Three of these stand between the magnet and the fixed plate of a small holding brake, and their length decides whether the brake works.

- In that space lie an armature, 3.30 ± 0.01 mm, and a friction disc, 3.00 ± 0.02 mm. The air gap left over must be 0.15 ± 0.04 mm.
- An M3 screw runs through each and clamps it with about 1,500 N.
- The armature slides along them in slots 5.4 mm wide, and pushes sideways on each with 26 N when the brake holds.
- Dry, -20 to 100 °C.
- 24,000 a year.

Adding up the space gives 3.30 + 3.00 + 0.15 = 6.45 mm. The armature and disc use 0.03 of the allowed 0.04 mm, so 0.01 is left for the spacer. Parting off can't hold that, and each piece is ground to length after turning.

The outside is 5 mm, which leaves the armature 0.2 mm on each side in its slot. The bore is 3.2 mm and clears the M3 screw. That leaves 11.6 mm² of steel under the clamp: 1,500 / 11.6 = 129 MPa, which shortens the spacer by only 0.004 mm.

It is a plain tube, so free-cutting bar steel on an automatic lathe suits it. Tumbling takes off the burrs, since one under an end face would open the air gap.

The model, in OpenSCAD:

```openscad
// Brake spacer.

$fn = 96;
eps = 0.01;

AIR_GAP = 0.15;  // within 0.04; at 120 C and 21.6 V the coil pulls 410 N across it, and lifts the armature until wear has doubled it
ARMATURE_T = 3.3;  // ground from 4
DISC_T = 3;  // over its two friction bands
SPACER_D = 5;
SPACER_BORE = 3.2;
SPACER_L = AIR_GAP + ARMATURE_T + DISC_T;

// A plain ring that stands on z = 0.
module ring(bore, outside, length) {
    difference() {
        cylinder(d = outside, h = length);
        translate([0, 0, -eps])
            cylinder(d = bore, h = length + 2 * eps);
    }
}

ring(SPACER_BORE, SPACER_D, SPACER_L);
```
